Please design the piece that joins a gearmotor's shaft to a plastic track sprocket. Distances run outward from the outer face of the motor's rail.

The shaft is 4 mm, 3.5 over its flat; it ends at 10.5, with the flat on its last 8 mm. The motor's bush round it is 7 mm across and ends at 0.5. Two screw heads, 5.6 mm across and 2.4 high, stand on the rail 8.5 mm either side of the axis. The sprocket's hub starts at 13.6 and is about 16 mm across. Its two halves meet at 24.3, and a retaining screw seats at 33.

Stall torque is 0.47 N m either way. Teeth at 45.5 may take all the track's pull, 18 N, with 19 N up and 19 N sideways from the floor, 30 mm below. The sprocket must sit at a repeatable distance from the rail and come off by one outside screw that doesn't squeeze its plastic. Indoor use, 8,000 a year.

Torque has to pass into plastic over a broad surface, so I start from 11 mm brass hexagon and leave the flats on from 4 to 22 mm. Brass C360 turns and taps quickly, and the bar brings the drive shape with it.

The hexagon's corners reach 6.35 mm from the axis, but the motor's screw heads begin at 5.7. A 9 mm round neck therefore fills the first 3 mm and clears them. It begins at 1, which leaves 0.5 mm to the motor's bush. The 4 mm bore is blind and 9.5 mm deep. The shaft stops on its flat floor, which fixes the sprocket's distance from the rail. A cross-tapped M3 hole at 7.5 puts a set screw on the shaft's flat.

Outward of the hexagon a 7 mm nose passes through both halves and ends at 33, tapped M4. The washer lands on brass, not plastic. Pull and floor loads bend the nose's root by √((18 x 23.5)² + (19 x 53)²) = 1,090 N mm, or 32 MPa.

CAD program (build123d, mm):

```python
"""Coupling. Its blind bore takes the 4 mm D-shaft of the 25 mm gearmotor; its nose is tapped M4."""

import math
from build123d import *

SHEET = 2  # thickness of the motor's rail
DRAFT = 1
LEAD_IN = 0.4  # chamfer where one piece enters another
M3 = 3
M4 = 4
M4_CORE = 3.3
M4_TAP = 8.5
M4_DRILL = 9.6
HEX_LAND, HEX_CHAMFER = 0.3, 1  # the cone that takes the corners off a hexagon's ends
SPIGOT_H = 6
COUPLING_AF, COUPLING_Z0, HEX_Z0, HEX_Z1, SET_SCREW_Z = 11, 1, 4, 22, 7.5
NECK_D = 9
NOSE_D = 7
JOINT_Z = HEX_Z1 + 2.3  # where the sprocket's halves meet
SEAT_Z = JOINT_Z + SPIGOT_H + 2.7  # end of the nose: the centre screw draws its washer down on brass, not on plastic
SHAFT_D = 4
SHAFT_L = 12.5
SHAFT_TIP = 0.3
COUPLING_BORE_L = SHAFT_L - SHEET - COUPLING_Z0  # the shaft stops on the flat floor of the blind bore, which sets the sprocket's distance from the rail


def lean(height, angle=DRAFT):
    """How far a drafted wall moves over that height."""
    return height * math.tan(math.radians(angle))


def section(*points):
    """Half section of a round piece, from (radius, z) corners; a third number rounds that corner."""
    with BuildSketch(Plane.XZ) as half:
        Polygon(*[point[:2] for point in points], align=None)
        for r, z, radius in (point for point in points if len(point) == 3):
            fillet(half.vertices().sort_by_distance((r, z, 0))[0], radius)
    return half.sketch


def m4_hole(mouth, way=1):
    """Half section of a blind M4 hole that begins at that z."""
    r, core, lead = M4 / 2, M4_CORE / 2, LEAD_IN / 2
    corners = [(0, 0), (r + lead, 0), (r, lead), (r, M4_TAP), (core, M4_TAP), (core, M4_DRILL), (0, M4_DRILL + lean(core, 31))]
    return section(*[(u, mouth + way * depth) for u, depth in corners])


def coupling_ends():
    """Radius and z of the neck and of the nose, each from its face to the hexagon."""
    r, c = COUPLING_AF / 2 - HEX_LAND, HEX_CHAMFER + HEX_LAND
    return [[(d / 2 - HEX_LAND, face), (d / 2, face + way * HEX_LAND), (d / 2, shoulder), (r, shoulder), (r + c, shoulder + way * c)]
            for d, face, shoulder, way in ((NECK_D, COUPLING_Z0, HEX_Z0, 1), (NOSE_D, SEAT_Z, HEX_Z1, -1))]


(neck, nose), bore, floor, corner = coupling_ends(), SHAFT_D / 2, COUPLING_Z0 + COUPLING_BORE_L, SHAFT_TIP / 3
with BuildPart() as coupling:
    with BuildSketch(Plane.XY.offset(COUPLING_Z0)):
        RegularPolygon(COUPLING_AF / 2, 6, major_radius=False)
    extrude(amount=SEAT_Z - COUPLING_Z0)
    revolve(section((0, COUPLING_Z0), *neck, *nose[::-1], (0, SEAT_Z)), mode=Mode.INTERSECT)
    revolve(section((0, COUPLING_Z0), (bore + LEAD_IN, COUPLING_Z0), (bore, COUPLING_Z0 + LEAD_IN), (bore, floor - 2 * corner), (bore - corner, floor - corner),
                    (bore - corner, floor), (0, floor)), mode=Mode.SUBTRACT)
    revolve(m4_hole(SEAT_Z, -1), mode=Mode.SUBTRACT)
    with Locations(Location((0, COUPLING_AF / 2, SET_SCREW_Z), (-90, 0, 0))):
        Hole(M3 / 2, COUPLING_AF / 2)

result = coupling.part
```
